- Job: keep live tabs and leads off a steel hold-down that lies over three 12 V battery blocks. Up to 42 V, 0 to 40 °C, flame class V-0.
- Datum, mm: middle of the hold-down's underside; x across, y rearward, z up.
- Hold-down: 112 wide, 190 long, web 1.5 thick. Leads cross both cut ends.
- Battery tabs lie beyond both ends, their tops at z 2.1. The hold-down may bump them when lifted off.
- Its four seats, 13 across at the root and 1 high, point down at x ±41.8, y 15.1 and 83.1. They must rest on the steel below.
- A fixed tongue, 30 x 1.2, rises through it at y -3.5, in a slot of 32 x 3.
- Foam pads, 50 x 30, are stuck on from below at (±32.5, -67) and (0, 67). Each presses with up to 62 N, at 3 g in transport.
- Quantity: 3,000 a year.

A film is enough, because it only has to part live metal from steel. The pads load it lightly: 62 / (50 x 30) = 0.04 MPa. I take self-adhesive polycarbonate of class V-0, cut with its holes on a steel-rule die. Both ends are then folded hot over a form.

The film is 0.5 mm thick, half the height of the seats. They reach through it by 0.5 mm and rest steel on steel, so the film doesn't alter the hold-down's height. Holes of 15 mm leave 1 mm round each seat.

The opening for the tongue is 34 x 5 mm, 1 mm larger all round than the slot in the steel, so the film's edge stays out of the tongue's way.

The liner is as wide as the hold-down and 193 mm long. Each fold has an inside radius of 1 mm and begins right at the cut end. The ends turn up to 7.5 mm above the steel's underside, 5.4 mm higher than the tabs, so an end that bumps a tab as the hold-down is lifted off meets it with film.

The part in build123d (millimetres):

```python
"""Lead liner. Self-adhesive film that keeps tabs and leads off the hold-down's underside and cut ends.

Drawn where it lies in the battery pack: the brief's datum is at (0, 203, 103.9) here, with the axes the same way.
"""

from math import isclose
from build123d import *

HEIGHT = 216
BEZEL_H = 213
SHEET = 1.0
BRACKET_T = 1.2
BEND_R = 1.0
CORNER_R = 3  # free corners that hands and leads meet
CASE_INSET = 2  # the cover lies this far inside the bezel's rim
BASE_Z = HEIGHT - BEZEL_H + CASE_INSET
FLOOR_Z = BASE_Z + SHEET
BLOCK_L, BLOCK_W, BLOCK_H = 151, 65, 94
GAP = 3.4
FILM = 0.5
BAY_Y = 44  # face of the front stop
BAY_PLAY = 0.8
PAIR_Y = BAY_Y + FILM
PARTITION_Y = PAIR_Y + BLOCK_L + GAP
PARTITION_BACK = PARTITION_Y + BRACKET_T
GUIDE_X = BLOCK_W / 2 + BAY_PLAY  # faces beside the rear block
TONGUE_Y = PARTITION_Y + BRACKET_T / 2
CUP_H = 2
HOLE_IN = 8.5  # from the outer face of partition or cheek to the holes in its flanges
CHANNEL_L = 190
CHANNEL_W = 112
CHANNEL_Y = 203
CHANNEL_T = 1.5
CHANNEL_Z = FLOOR_Z + BLOCK_H + GAP + FILM
SEAT_H = 1
SEAT_Z = CHANNEL_Z - SEAT_H
CHEEK_X, CHEEK_Y = GUIDE_X + HOLE_IN, PARTITION_BACK + CUP_H  # line of its screws and rivets, and its front face
CHEEK_SCREW_YS = (16, 84)
LINER_L, LINER_END = CHANNEL_L + 2 * (BEND_R + FILM), 8  # its ends turn up past the height of the tabs
LINER_HOLE, LINER_SLOT = 15, (34, 5, 1)  # round the seats and the tongue
SIDES = (-1, 1)


def raised(places, by):
    return [place * Pos(0, 0, by) for place in places]


def folded(path, t=SHEET, r=BEND_R):
    """The section of a sheet that lies to the left of a path, bent at its corners."""
    points = [Vector(*p) for p in path]
    ways = [(b - a).normalized() for a, b in zip(points, points[1:])]
    lefts = [Vector(), *(Vector(-way.Y, way.X) * t for way in ways), Vector()]
    backs = [p + (a + b) / (1 + a.dot(b) / t**2) for p, a, b in zip(points, lefts, lefts[1:])]
    with BuildSketch() as section:
        Polygon(*points, *backs[::-1], align=None)
        for point, back, a, b in zip(points[1:], backs[1:], ways, ways[1:]):
            outside, inside = (point, back) if a.cross(b).Z > 0 else (back, point)
            fillet(section.vertices().sort_by_distance(inside)[0], r)
            fillet(section.vertices().sort_by_distance(outside)[0], r + t)
    return section.sketch


def round_corners(piece, axis, *ends, t=SHEET):
    """Round the free corners of the flanges that end at these places along the axis."""
    across = piece.edges().filter_by(GeomType.LINE).filter_by(lambda edge: isclose(edge.length, t))
    fillet([edge for end in ends for edge in across.filter_by_position(axis, end - t / 4, end + t / 4)], CORNER_R)


def pierce(places, d):
    """Round holes in the sheet under each screw or rivet head."""
    with Locations(*raised(places, -SHEET)):
        Cylinder(d / 2, 6 * SHEET, mode=Mode.SUBTRACT)


BAY_SCREWS = [Pos(s * CHEEK_X, CHEEK_Y + y, SEAT_Z + CHANNEL_T) for s in SIDES for y in CHEEK_SCREW_YS]

front, rear, low = CHANNEL_Y - LINER_L / 2, CHANNEL_Y + LINER_L / 2, CHANNEL_Z - FILM
with BuildPart() as liner:
    section = folded([(front, low + LINER_END), (front, low), (rear, low), (rear, low + LINER_END)], FILM)
    extrude(Plane.YZ * section, amount=CHANNEL_W / 2, both=True)
    round_corners(liner, Axis.Z, low + LINER_END, t=FILM)
    with BuildSketch(Plane.XY.offset(low)):
        with Locations((0, TONGUE_Y)):
            RectangleRounded(*LINER_SLOT)
    extrude(amount=FILM, mode=Mode.SUBTRACT)
    pierce(BAY_SCREWS, LINER_HOLE)

result = liner.part
```
